- Electromagnet housing of a spring-applied holding brake inside a servo motor: the springs push the armature away, the coil pulls it back.
- Datum: pole face, z = 0, rearward positive; y up.
- Rear seat: z = 26, in a 109 mm register 4 mm deep; three M4 screws from behind on a 102 mm circle, first at 45°.
- A 47 mm bearing begins at the rear seat and must not be touched. A 25 mm shaft turns inside.
- Armature: 108 mm diameter, 0.15 mm gap. Three M4 screws from the front on a 100 mm circle, first at 30°, hold 7.8 mm sleeves that stand on the pole face, as long as friction disc, armature and gap together.
- Six springs, 8.5 mm diameter, 20 mm long with the brake closed; about 900 N together.
- Coil: 56.4 × 84.6 × 17.7 mm, potted in.
- Coil socket: 7.8 mm diameter, 8 mm long, upright at x = −6, z = 14, mouth at y = 52.5.
- 10,000 a year.

This part is a magnetic circuit first, so it is soft S235, turned from a slug, with pockets and holes milled.

The coil groove runs from 28 to 42.5 mm radius and is 18.5 mm deep, leaving 0.8 mm of potting over the coil. To pull 900 N the poles need about 1.6 mWb. That is 0.9 T in the inner pole, between the 30 mm bore and the groove, and 1.2 T in the 7.5 mm of steel behind the groove. Both are below saturation.

The spring pockets share the outer pole. At 9 mm diameter on a 97 mm circle they leave 1.5 mm to the groove and 1 mm to the rim. They are 19.85 mm deep, the spring's length less the air gap.

The socket's hole breaks into the groove, so the coil ends reach it inside the steel. A relief of 49 mm diameter, 1 mm deep, clears the bearing.

The part in build123d (millimetres):

```python
"""Magnet body."""

import math
from build123d import *

LOOSE_FIT = 0.14
LEAD_IN = 0.5
PITCH = {2.5: 0.45, 3: 0.5, 4: 0.7, 5: 0.8, 6: 1, 8: 1.25}
BRAKE_PCD = 102
BRAKE_ANGLE = 45
BRAKE_D = 109
BODY_L = 26
AIR_GAP = 0.15  # +/- 0.03: the sleeves are ground to suit disc and armature; the hot coil lifts the armature across twice as much
BODY_BORE = 30
BODY_REGISTER = 9
BODY_RELIEF = (49, 1)
WINDOW = (28, 42.5, 18.5)  # coil groove: radii and depth
LEAD_HOLE = (8, -6, 14, 38)  # for the coil's socket: diameter, x, depth below the pole face, y of its floor
BRAKE_PLATE_D = 108
SLEEVE_PCD = 100
SLEEVE_ANGLE = 30
SPRINGS = 6
SPRING_PCD = 97
SPRING = dict(wire=1.6, outer=8.5, active_coils=8, free_length=25.8, fitted_length=20)  # 147 N each: 25 N m at a friction of 0.35, 20 at 0.28
SPRING_POCKET = 9
BRAKE_THREAD = 10
UP = (Align.CENTER, Align.CENTER, Align.MIN)


def polar(r, angle):
    return r * math.cos(math.radians(angle)), r * math.sin(math.radians(angle))


def bolt_circle(pcd, count, start=0):
    return [polar(pcd / 2, start + 360 * k / count) for k in range(count)]


def outline(points, plane=Plane.XY):
    """A sketch through points (u, v); a third number rounds that corner."""
    with BuildSketch() as sketch:
        with BuildLine():
            Polyline(*[p[:2] for p in points], close=True)
        face = make_face(mode=Mode.PRIVATE).face()
        add(face if face.normal_at().Z > 0 else -face)
        for radius in sorted({p[2] for p in points if len(p) == 3}):
            fillet([v for v in sketch.vertices() if any(p[2:] == (radius,) and math.dist(p[:2], (v.X, v.Y)) < 1e-5 for p in points)], radius)
    return plane * sketch.sketch


def section(points):
    """Half the section of a round piece, to revolve about z."""
    return outline(points, Plane.XZ)


def band(r0, r1, z0, z1):
    return section([(r0, z0), (r1, z0), (r1, z1), (r0, z1)])


def seen_from_above(y):
    """A level plane at height y, facing up; on it u is x, and v runs forward."""
    return Plane(origin=(0, y, 0), x_dir=(1, 0, 0), z_dir=(0, 1, 0))


def drilled_depth(d, thread):
    return thread + 3 * PITCH[d]


def tapped_hole(d, thread):
    """A blind tapped hole down from z = 0: thread, core hole and drill point."""
    core, deep = (d - PITCH[d]) / 2, drilled_depth(d, thread)
    with BuildPart() as hole:
        revolve(section([(0, 1), (d / 2, 1), (d / 2, -thread), (core, -thread), (core, -deep), (0, -deep - 0.6 * core)]), Axis.Z)
    return hole.part


BRAKE_MOUNT_HOLES = bolt_circle(BRAKE_PCD, 3, BRAKE_ANGLE)
SLEEVE_HOLES = bolt_circle(SLEEVE_PCD, 3, SLEEVE_ANGLE)
SPRING_HOLES = bolt_circle(SPRING_PCD, SPRINGS)
BODY_R = (BRAKE_D - LOOSE_FIT) / 2
BODY_OUTSIDE = [(BODY_R - LEAD_IN, BODY_L), (BODY_R, BODY_L - LEAD_IN), (BODY_R, BODY_L - BODY_REGISTER), (BRAKE_PLATE_D / 2, BODY_L - BODY_REGISTER - LEAD_IN), (BRAKE_PLATE_D / 2, 0)]
BODY_INSIDE = [(BODY_RELIEF[0] / 2, BODY_L), (BODY_RELIEF[0] / 2, BODY_L - BODY_RELIEF[1]), (BODY_BORE / 2, BODY_L - BODY_RELIEF[1]), (BODY_BORE / 2, 0)]
POCKET_DEPTH = SPRING["fitted_length"] - AIR_GAP

with BuildPart() as body:
    revolve(section(BODY_OUTSIDE + BODY_INSIDE[::-1]), Axis.Z)
    revolve(band(WINDOW[0], WINDOW[1], 0, WINDOW[2]), Axis.Z, mode=Mode.SUBTRACT)
    with Locations(*SPRING_HOLES):
        Cylinder(SPRING_POCKET / 2, POCKET_DEPTH, align=UP, mode=Mode.SUBTRACT)
    with Locations(*[Pos(x, y) * Rot(180, 0, 0) for x, y in SLEEVE_HOLES], *[Pos(x, y, BODY_L) for x, y in BRAKE_MOUNT_HOLES]):
        add(tapped_hole(4, BRAKE_THREAD), mode=Mode.SUBTRACT)
    d, x, z, floor = LEAD_HOLE
    with Locations(seen_from_above(floor)), Locations((x, -z)):  # the coil's socket is potted in here
        Cylinder(d / 2, BODY_R - floor, align=UP, mode=Mode.SUBTRACT)

result = body.part
```
